In a pair of locking pliers this jaw turns on a 4.9 mm rivet and closes on a fixed jaw that reaches forward, square to the handles. With that rivet as origin, x toward the handle's back and y toward the jaws, the tips meet at (-85, 41).

A second 4.9 mm rivet at (-30, 2) brings the closing thrust of 3,050 N, which gives 1,000 N at x = -82. Both rivets sit in channels 8.4 mm wide inside. A return spring pulls 15 N from (4, -50); its round hook, 3.6 mm inside and of 0.7 mm wire, must catch near (-17, -2). The jaw has to open 44 degrees freely and stop soon after, against a fixed edge at x = 7.4 that runs from y = -8.5 to 0. It bites on hard steel wire, and the closed pair of tips must pass a 12 x 5 mm opening. Yearly need: 50,000.

Strength at the root and a slim tip call for a forging. I use 42CrMo4, drop forged, hardened through to 53 HRC and nickel plated. The faces between the channels' walls are brought to 8 mm, leaving 0.4 mm of play, and the jaw thins to about 3.6 mm at the tip.

The weakest place is 16 mm behind the load, where about 5.5 x 5.9 mm carries 16,000 N·mm. That is about 570 MPa, a third of the steel's strength.

The spring's small round hook can't reach round 8 mm of steel, so the eye, 3.2 mm across, sits in a lug only 2.5 mm thick. A heel below the pivot meets the fixed edge at about 50 degrees. It stays as forged, so I leave it 6 degrees beyond the opening needed.

Broached teeth run at 1.2 mm pitch near the tip for wire, and above 2 mm further back.

The part in FreeCAD (millimetres):

```python
"""Moving jaw."""

import math

import FreeCAD as App
import Part
from FreeCAD import Vector

A = (0, 0)  # moving jaw in fixed handle
B = (-30, 2)  # moving handle on moving jaw
SHEET = 2
MOVING_JAW_T = 8
TIP_T = 3.5
LUG_T = 2.5
BRAZE_GAP, SIDE_PLAY = 0.05, 0.4
WIDE = MOVING_JAW_T + SIDE_PLAY + 2 * SHEET  # outside width of both channels
JAW_T = WIDE - 2 * SHEET - 2 * BRAZE_GAP
JAW_RIVET = (5, 8, 2.5, WIDE)
DRAFT, JAW_EDGE_R, FACE_STOCK = 5, 1, 0.4
TIP_X, CROWN_X = -85, -11
JAW_HEEL = [(-4, -14, 2.5), (-9, -3.6, 5)]  # opening stop on the fixed edge at x = 7.4; both are left as forged, so it stands well clear at the opening needed
MOVING_JAW = [(TIP_X, 41.2, 1.5), (-52, 38, 60), (-32.5, 28.5, 5), (-30, 23.7, 1.5), (-24, 24, 20), (-13, 20.5, 6),
              (7.5, 0.8, 6), *JAW_HEEL, (-16.5, 2.6, 3), (-28, -4.5, 6), (-37, -4.5, 6.5),
              (-37.5, 15, 18), (-48.5, 27, 25), (-66, 32.8, 80), (TIP_X, 36.4, 1.5)]
LUG = [(-25, 0, 0), (-16.5, -7, 4), (-8, 0, 0), (-16.5, 5, 0)]
EYE, EYE_D = (-17, -2), 3.2
MOVING_TEETH = [([(-86, 40.7), (-68, 39.1), (-51, 36.5)], 29, 0.5), ([(-51, 36.5), (-41, 32.7), (-32, 27.3)], 10, 0.9),
                ([(-30, 23.2), (-22, 22.8), (-14, 20.7)], 7, 0.9)]


def outline(corners, z=0, inset=0):
    """Wire at height z through clockwise corners (x, y, radius), moved inward by inset."""
    points = [Vector(x, y, z) for x, y, _ in corners]
    arcs = []
    for i, (_, _, r) in enumerate(corners):
        corner = points[i]
        u = (corner - points[i - 1]).normalize()
        v = (points[(i + 1) % len(points)] - corner).normalize()
        inward_u, inward_v = Vector(u.y, -u.x, 0), Vector(v.y, -v.x, 0)
        side = math.copysign(1, v.dot(inward_u))  # 1 at an outer corner, -1 at an inner one
        centre = corner - u * (r * math.tan(u.getAngle(v) / 2)) + inward_u * (side * r)
        arcs.append([
            centre - n * (side * r - inset)
            for n in (inward_u, (inward_u + inward_v).normalize(), inward_v)
        ])
    edges = []
    for i, (start, middle, end) in enumerate(arcs):
        following = arcs[(i + 1) % len(arcs)][0]
        edges.append(Part.Arc(start, middle, end).toShape())
        edges.append(Part.LineSegment(end, following).toShape())
    return Part.Wire(edges)


def broach_section(rows, away):
    """What the broach takes: all beyond the teeth, upward (away = 1) or downward (-1)."""
    points = []
    for crest, count, depth in rows:
        arc = Part.Arc(*[Vector(x, y, 0) for x, y in crest]).toShape()
        first, last = arc.ParameterRange
        for i in range(2 * count + 1):
            at = first + (last - first) * i / (2 * count)
            tangent = arc.tangentAt(at)
            point = arc.valueAt(at) - Vector(-tangent.y, tangent.x, 0) * (away * depth * (i % 2))
            if not points or (point - points[-1]).Length > 0.01:
                points.append(point)
    back = away * (max(away * p.y for p in points) + 3)
    points += [Vector(points[-1].x, back, 0), Vector(points[0].x, back, 0)]
    return Part.Face(Part.makePolygon(points + points[:1]))


def drafted(corners, height):
    """Solid from z = 0 up to height, narrowing by the draft."""
    inset = height * math.tan(math.radians(DRAFT))
    return Part.makeLoft([outline(corners), outline(corners, height, inset)], True, True)


def jaw_forging(corners, thickness, lug):
    """Drafted from the parting in its middle plane; the faces are crowned, so that it thins toward the tip."""
    crown = Vector(CROWN_X, -60, thickness / 2 + FACE_STOCK)
    blank = drafted(corners, crown.z + 0.2)
    far_x = 2 * CROWN_X - TIP_X + 1
    start, end = Vector(TIP_X - 1, -60, TIP_T / 2), Vector(far_x, -60, TIP_T / 2)
    down = Vector(0, 0, -TIP_T)
    section = Part.Wire([
        Part.Arc(start, crown, end).toShape(),
        Part.LineSegment(end, end + down).toShape(),
        Part.LineSegment(end + down, start + down).toShape(),
        Part.LineSegment(start + down, start).toShape(),
    ])
    half = blank.common(Part.Face(section).extrude(Vector(0, 120, 0)))
    top = max(half.Faces, key=lambda f: f.CenterOfMass.z)
    half = half.makeFillet(JAW_EDGE_R, top.Edges)

    # the sharp lug corners are buried in the jaw, where a small radius does no harm
    lug_corners = [(x, y, r or 1) for x, y, r in reversed(lug)]
    half = half.fuse(drafted(lug_corners, LUG_T / 2))
    return half.fuse(half.mirror(Vector(0, 0, 0), Vector(0, 0, 1)))


MOVING_JAW_HOLES = [(A, JAW_RIVET[0]), (B, JAW_RIVET[0]), (EYE, EYE_D)]
forging = jaw_forging(MOVING_JAW, MOVING_JAW_T, LUG)
teeth = broach_section(MOVING_TEETH, 1)

piece = forging.common(Part.makeBox(300, 300, MOVING_JAW_T, Vector(-150, -150, -MOVING_JAW_T / 2)))
piece = piece.cut(teeth.translated(Vector(0, 0, -JAW_T)).extrude(Vector(0, 0, 2 * JAW_T)))
for (x, y), d in MOVING_JAW_HOLES:
    piece = piece.cut(Part.makeCylinder(d / 2, 2 * MOVING_JAW_T, Vector(x, y, -MOVING_JAW_T)))

result = piece
Part.show(result)
```
